Design the cylinder tube of a single-acting ram that raises a furnace lid. Heights are from the steel base plate on which the tube stands, and which closes it oil-tight.

The piston is 79.84 mm across and 32 mm high, and starts from the base. A cup seal for an 80 mm bore sits 15 to 25 mm below its top. It rises 323 mm until it meets the foot of a screwed gland. The gland has an M84 x 2 thread, reaches 20 mm into the tube, and has a head of 102 mm diameter that seats on the tube's end. The seal goes in from the top, past the gland's thread. Oil enters through the base; the space above the piston holds only air.

Relief pressure is 16 bar, so the gland takes up to 8 kN at the top stop. Bolt heads and a post leave 60 mm of room around the axis. We build 30 a year.

The length follows from the stroke: 323 mm of travel, 32 of piston and 20 of gland make 375 mm.

I turn the barrel from thick S355 tube, 102 mm outside. Pressure needs little of the 11 mm wall (1.6 x 40 / 11 = 6 MPa). It is there so that 9 mm remain round the M84 thread, as a seat for the gland's head.

Welding to the base would pull a finished bore out of round. So the bore is only roughed first, then bored to 80 mm and honed after welding. At the closed end the tools need somewhere to run out, hence a relief of 81 mm in the lowest 5 mm. The seal stops 2 mm above it.

Below the thread a 6 mm cone leads the seal into the bore without cutting its lip. At the top of the stroke the seal is still 5 mm under the cone. A 3 mm hole through the cone lets the air above the piston in and out.

The part in OpenSCAD (millimetres):

```openscad
// Ram barrel.

$fn = 180;

MAST_Z = 200;
PAD_T = 5;  // the pad between the shelf and the ram's base plate
RAM_D = 102;
RAM_BORE = 80;
RAM_TOP = 655;
RAM_SHELF_T = 20;
RAM_SHELF_TOP = MAST_Z + RAM_SHELF_T;
RAM_Z = RAM_SHELF_TOP + PAD_T;
RAM_BASE_T = 30;
RAM_VENT_D = 3;
BARREL_Z = RAM_Z + RAM_BASE_T;
GLAND_HEAD = 25;
GLAND_THREAD = 84;  // M84 x 2
GLAND_DEPTH = 20;
GLAND_Z = RAM_TOP - GLAND_HEAD;
BARREL_H = GLAND_Z - BARREL_Z;
BARREL_MOUTH = GLAND_DEPTH + 4;
BARREL_CONE = 6;
BARREL_RELIEF_D = RAM_BORE + 1;  // the bore is finished after the base is welded on, and the tools run out here
BARREL_RELIEF_H = 5;
RAM_VENT_Z = BARREL_H - BARREL_MOUTH - BARREL_CONE / 2;

BARREL_BORE = [
    [GLAND_THREAD / 2, BARREL_H],
    [GLAND_THREAD / 2, BARREL_H - BARREL_MOUTH],
    [RAM_BORE / 2, BARREL_H - BARREL_MOUTH - BARREL_CONE],
    [RAM_BORE / 2, BARREL_RELIEF_H],
    [BARREL_RELIEF_D / 2, BARREL_RELIEF_H - 1],
    [BARREL_RELIEF_D / 2, 0]
];

module barrel() {
    difference() {
        // the cone leads the cup seal in
        rotate_extrude()
            polygon(concat([[RAM_D / 2, 0], [RAM_D / 2, BARREL_H]], BARREL_BORE));

        // vents the room over the piston
        translate([0, 0, RAM_VENT_Z])
            rotate([0, 90, 0])
                cylinder(d = RAM_VENT_D, h = RAM_D);
    }
}

barrel();
```
